Insulating core of an RJ45 plug, pushed into a metal shell from below. Datum: nose tip y 0, centre x 0, plug underside z 0; mm.

- Nose: 11.68 wide, underside z 2.7.
- Eight contacts, 1.02 pitch: mating faces z 3.28, bars 0.6 deep; legs 0.4 × 0.6 rise alternately at y 4.7 and 6.0.
- Shell channel: 10.28 wide at z 2.7 up to y 15.2; 11.9 at z 0 behind y 16; both close 1° a side. Up to y 6.1 the shell's side walls start only at z 3.5, above the nose's full width.
- Shell windows: y 8.3–11.2, z 3.9–6.0; y 16.3–18.7, z 5.0–7.2. Side notches, behind the shell's posts: y 18.4–25.1, top z 5.0; above z 3.8 the front edge leans back to y 19.5.
- Board underside: z 7.3. An insulating foil's skirts hang beside the board: x 4.7–4.9 each side, y 2.9–8.0, down to z 6.7.
- Four blades (tall forks), 0.4 × 2.2, pass down at y 19.7 and 22.1, x ±1.15 and ±3.45; brace them.
- Hold up a wire carrier (loading piece) by ledges: x 4.35, underside z 0.75, y 16.2–18.5.
- Block the latch's T-slot: x 1.63–2.45 each side, y 0.95–2.8, z to 10.0.
- V-0, 60 °C; 300,000 yearly.

The body insulates live contacts and needs springy catches, so it is V-0 PA6, injection moulded. All hollows and slots open up or down, and the parting steps along the catches and hooks; the mould needs no slides.

Each contact lies on a slot floor at z 3.88, which puts its face at 3.28 whatever the board's height. Slots are 0.6 wide, leaving 0.42 between them.

Four catches stand about 0.3 into the shell's windows on arms 0.6 thick. Slits free the front pair. With 5.3 from root to catch middle, bending 0.3 strains an arm 1.5 × 0.6 × 0.3/5.3² = 1%.

Side wings seat under the notches' tops. Behind the nose a deck 0.9 thick braces the four blades in funnelled slots. Two hooks hang from it and reach 0.3 under the carrier's ledges; windows above them let the mould form their tips.

Two pegs rise into the T-slot and close the latch's way out.

CAD program (CadQuery, mm):

```python
"""Plug body."""

from math import radians, tan
import cadquery as cq

NOSE_W, NOSE_H, PITCH, CONTACT_H = 11.68, 6.6, 1.02, 6.02
NECK_W = 3.25
TOP = 9.3
WIDTH = 13.3
WALL = 0.7
DRAFT, PLAY, SNUG, EDGE_R = 1, 0.1, 0.05, 0.3
NOSE_X, SIDE_X, NOSE_Z = NOSE_W / 2, WIDTH / 2, TOP - NOSE_H
ROOF_Y = 1.1
STEP_Y = 15.2
BROW_Z = 7.8
RAIL_Y, RAIL_Z = 6.1, 3.5
POST_X, POST_Y = 5.3, 18.4
WING_Z, WING_KNEE, WING_LEAN = 5.0, 3.8, 1.1
NOTCH_Y0 = 25.1
CORNER_R = 0.5
NOSE_WINDOW = (8.3, 11.2, 3.9, 6.0)
MID_WINDOW = (16.3, 18.7, WING_Z, 7.2)
BRIDGE_Y1 = 2.8
FRONT_Y, FLANGE_T = 1.9, 0.8  # the front wall's back, and the posts' flanges
ROOF_Z = 8.3
TEE_X = 2.45
TEE_Z = 10.0
BARB = 0.3
BARB_LAND = 0.5
BOARD_NOSE_W = 9.2
BOARD_Y0 = 2.9
BOARD_T = 0.8
PIN_W = 0.6
FOIL_T = 0.2
SKIRT_Y = 8.0
SKIRT_Z = 6.7
FOIL_Z = ROOF_Z - FOIL_T
BOARD_Z = FOIL_Z - BOARD_T
CONTACT_Y, CONTACT_Z, CONTACT_T = 0.45, TOP - CONTACT_H, 0.4
CONTACT_ROWS = (4.7, 6.0)
TANG = 0.1
BITE = 0.04
CONTACTS = [((n - 3.5) * PITCH, CONTACT_ROWS[n % 2]) for n in range(8)]
WIRE_PITCH = 2.3
TALL_ROWS = (19.7, 22.1)
FORK_T = 0.4
FORK_W = 2.2
WIRE_XS = [(n - 1.5) * WIRE_PITCH for n in range(4)]
TALL_FORKS = [(x, TALL_ROWS[n % 2]) for n, x in enumerate(WIRE_XS)]
LEAD = 0.3  # lead-in of the forks' slots
SLOT_W, SLOT_Z, NOSE_R, APRON_Z = 0.6, 4.9, 0.6, 1.1
SLOT_Y, BODY_WALL, COMB_Z, PARTING_Z = 6.7, 0.9, 5.5, WING_Z + PLAY
DECK_Y, DECK_Z = 24.5, 3.7  # the deck leaves room for the upper wires' cut ends
ARM_T, NOSE_SLIT, NOSE_ARM_Y, MID_ARM_Y = 0.6, 0.8, 15.0, 22.6  # spring arms under the catches, and their roots
HOOK_X, HOOK_YS, HOOK_Z = 4.45, (16.5, 18.1), 0.7  # two hooks inside the posts hold the loading piece's front shut
TOE_Z1 = 2.8
SLIT = 0.4
PIVOT_Y = 0.6
HEAD_T = 0.6


def lean(height):
    return height * tan(radians(DRAFT))


def slab(width, y0, y1, z0, z1, taper=0):
    """A block on the centre line that narrows from z0 to z1 by the taper."""
    height, depth = abs(z1 - z0), y1 - y0
    inset = height * tan(radians(taper))
    # the wedge grows along the plane's y, which points from z0 to z1
    plane = cq.Plane((0, (y0 + y1) / 2, z0), (1, 0, 0), (0, -1 if z1 > z0 else 1, 0))
    return cq.Workplane(plane).wedge(
        width, height, depth, inset, inset, width - inset, depth - inset, centered=(True, False, True)
    )


def flanks(corners, x0, x1):
    """A side outline (y, z) from x0 out to x1, on both sides; corners (y, z, radius) are rounded."""
    side = cq.Workplane("YZ", origin=(x0, 0, 0)).polyline([c[:2] for c in corners]).close().extrude(x1 - x0)
    for y, z, radius in (c for c in corners if len(c) > 2):
        side = side.edges(cq.selectors.NearestToPointSelector(((x0 + x1) / 2, y, z))).fillet(radius)
    return side.mirror("YZ", union=True)


def prisms(corners, y0, y1):
    """A section (x, z) from y0 back to y1, on both sides."""
    side = cq.Workplane("XZ", origin=(0, y0, 0)).polyline(corners).close().extrude(y0 - y1)
    return side.mirror("YZ", union=True)


def symmetric(half):
    return half + [(-u, v) for u, v in reversed(half)]


def box(y0, y1, z0, z1):
    return [(y0, z0), (y1, z0), (y1, z1), (y0, z1)]


def catches(window, x, inset):
    """Two barbs on walls at x that ramp upward into a window and bear on its lower edge."""
    y0, y1, z0, z1 = window
    z0, tip = z0 + PLAY, x + PLAY + BARB
    return prisms([(x - 0.1, z0), (tip, z0), (tip, z0 + BARB_LAND), (x - 0.1, z1 - 0.1)], y0 + inset, y1 - EDGE_R)


def nose_room(z):
    """Half the width inside the shell's nose at height z."""
    return NOSE_X - WALL - lean(z - NOSE_Z)


def rear_room(z):
    return SIDE_X - WALL - lean(z)


def make_pocket(width, y0, y1, floor):
    """A drafted, round-cornered hollow in the plug body, from its top down to the floor."""
    return slab(width, y0, y1, BROW_Z, floor, DRAFT).edges("not >Z").fillet(EDGE_R)


nose_x, rear_x = nose_room(PARTING_Z) - PLAY, rear_room(PARTING_Z) - PLAY
deck_y0, deck_x, deck_top = STEP_Y + FLANGE_T + PLAY, rear_x - ARM_T, DECK_Z + BODY_WALL
spine_x, rib_y = nose_x - ARM_T - NOSE_SLIT, (SLOT_Y + STEP_Y + BODY_WALL) / 2
pockets = [
    make_pocket(BOARD_NOSE_W - 2 * ARM_T, ROOF_Y + PLAY, SLOT_Y + EDGE_R, COMB_Z),
    make_pocket(2 * (spine_x - BODY_WALL), SLOT_Y + EDGE_R + BODY_WALL, rib_y, NOSE_Z + BODY_WALL),
    make_pocket(2 * (spine_x - BODY_WALL), rib_y + BODY_WALL, STEP_Y, NOSE_Z + BODY_WALL),
]
deck_pocket = make_pocket(2 * deck_x, STEP_Y, DECK_Y - BODY_WALL, deck_top)

# Deck behind the nose, clear of the board: a floor that braces the tall forks, and two arms that reach forward to the middle windows
deck_side = [
    (MID_ARM_Y, DECK_Z),
    (DECK_Y - LEAD, DECK_Z),
    (DECK_Y, DECK_Z + LEAD),
    (DECK_Y, PARTING_Z),
    (MID_ARM_Y, PARTING_Z),
]
body = (
    slab(2 * rear_x, MID_WINDOW[0] + EDGE_R, DECK_Y, PARTING_Z, BOARD_Z - PLAY, DRAFT)
    .union(flanks(deck_side, 0, rear_x))
    .cut(deck_pocket)
    .union(slab(2 * (HOOK_X + ARM_T), deck_y0, MID_ARM_Y, DECK_Z, deck_top))
)

# A cross slot for each fork, with a funnel at its top
half = FORK_T / 2 + PLAY
fork_slot = (
    cq.Workplane("YZ")
    .polyline(symmetric([(half, DECK_Z), (half, deck_top - 1.5 * LEAD), (half + LEAD, deck_top)]))
    .close()
    .extrude(FORK_W / 2 + PLAY, both=True)
)
for x, y in TALL_FORKS:
    body = body.cut(fork_slot.translate((x, y, 0)))
body = body.union(catches(MID_WINDOW, rear_x, EDGE_R + PLAY))

# Two hooks hang from the deck, each under a window for the mould
tip_x, back_x = HOOK_X - PLAY - BARB, HOOK_X + ARM_T
hook = [
    (HOOK_X, DECK_Z),
    (HOOK_X, HOOK_Z),
    (tip_x, HOOK_Z),
    (tip_x, HOOK_Z - PLAY),
    (HOOK_X, SNUG),
    (back_x, SNUG),
    (back_x, DECK_Z),
]
body = body.cut(flanks(box(*HOOK_YS, DECK_Z, deck_top), HOOK_X - 2 * ARM_T, HOOK_X)).union(prisms(hook, *HOOK_YS))

# Wings that seat in the shell's notches; their rear ends guide the loading piece before the forks reach it
wing_z, wing_y0, wing_y1 = TOE_Z1 + PLAY, POST_Y + PLAY, NOTCH_Y0 - PLAY
wing_front = [
    (wing_y0, wing_z),
    (MID_ARM_Y, wing_z),
    (MID_ARM_Y, WING_Z),
    (wing_y0 + WING_LEAN + PLAY, WING_Z),
    (wing_y0, WING_KNEE - PLAY),
]
wing_rear = [(MID_ARM_Y, wing_z), (wing_y1, wing_z, CORNER_R), (wing_y1, WING_Z), (MID_ARM_Y, WING_Z)]
body = body.union(flanks(wing_front, rear_x + PLAY, SIDE_X)).union(flanks(wing_rear, POST_X, SIDE_X))

# Nose with its rails, and the apron behind it
nose = (
    slab(NOSE_W, 0, RAIL_Y - PLAY, NOSE_Z, RAIL_Z - PLAY)
    .edges("|Z and <Y")
    .fillet(NOSE_R + PLAY / 2)
    .edges("<Z and (not >Y)")
    .fillet(NOSE_R)
)
body = (
    body.union(nose)
    .union(slab(2 * nose_x, NOSE_R + PLAY, deck_y0, NOSE_Z, RAIL_Z - PLAY))
    .union(slab(2 * nose_x, 0, deck_y0, RAIL_Z - PLAY, PARTING_Z))
    .union(slab(2 * nose_x, 0, deck_y0, PARTING_Z, BROW_Z - PLAY, DRAFT))
    .cut(slab(WIDTH, FRONT_Y, deck_y0, BOARD_Z, TOP))
)
body = body.faces(">Z").edges("|Y").fillet(0.4)
body = body.union(slab(2 * nose_x, STEP_Y, deck_y0, NOSE_Z, APRON_Z, DRAFT))
for pocket in pockets:
    body = body.cut(pocket)
# room for the foil's skirts
body = body.cut(flanks(box(BOARD_Y0 - EDGE_R, SKIRT_Y + EDGE_R, SKIRT_Z - PLAY, TOP), BOARD_NOSE_W / 2, NOSE_X))

# Two pegs rise into the latch's T-slot behind its head and lock it in; they seat under the slot's top
peg_y0, peg_y1 = PIVOT_Y + HEAD_T / 2 + SNUG, BRIDGE_Y1 - SNUG
peg = [
    (peg_y0, BROW_Z - PLAY),
    (peg_y1, BROW_Z - PLAY),
    (peg_y1, TEE_Z, EDGE_R),
    (peg_y0, TEE_Z, 2 * PLAY),
]
body = body.union(flanks(box(ROOF_Y, peg_y1, COMB_Z, BROW_Z - PLAY), NECK_W / 2 - PLAY, TEE_X + PLAY)).union(
    flanks(peg, NECK_W / 2 + PLAY, TEE_X - PLAY)
)

# Two slits free the arms that reach forward to the nose's windows
body = (
    body.cut(flanks(box(NOSE_WINDOW[0], NOSE_ARM_Y, 0, TOP), spine_x, spine_x + NOSE_SLIT))
    .cut(flanks(box(NOSE_WINDOW[0] - SLIT, NOSE_WINDOW[0], 0, TOP), spine_x, NOSE_X))
    .union(catches(NOSE_WINDOW, nose_x, 2 * PLAY))
)

# Eight slots: each loop lies on its slot's floor, and its rear leg goes through to the board
floor, leg_y = CONTACT_Z + PIN_W, CONTACT_Y + PIN_W + PLAY
slot = (
    cq.Workplane("YZ")
    .polyline([(0, NOSE_Z), (SLOT_Y, NOSE_Z), (SLOT_Y, floor), (leg_y, floor), (leg_y, SLOT_Z), (0, SLOT_Z)])
    .close()
    .extrude(SLOT_W / 2, both=True)
)
for x, y in CONTACTS:
    body = body.cut(slot.translate((x, 0, 0)))
legs = (
    cq.Workplane("XY", origin=(0, 0, floor))
    .pushPoints(CONTACTS)
    .rect(CONTACT_T + PLAY, PIN_W + 2 * (TANG - BITE))
    .extrude(COMB_Z - floor)
)
body = body.cut(legs)

result = body
```
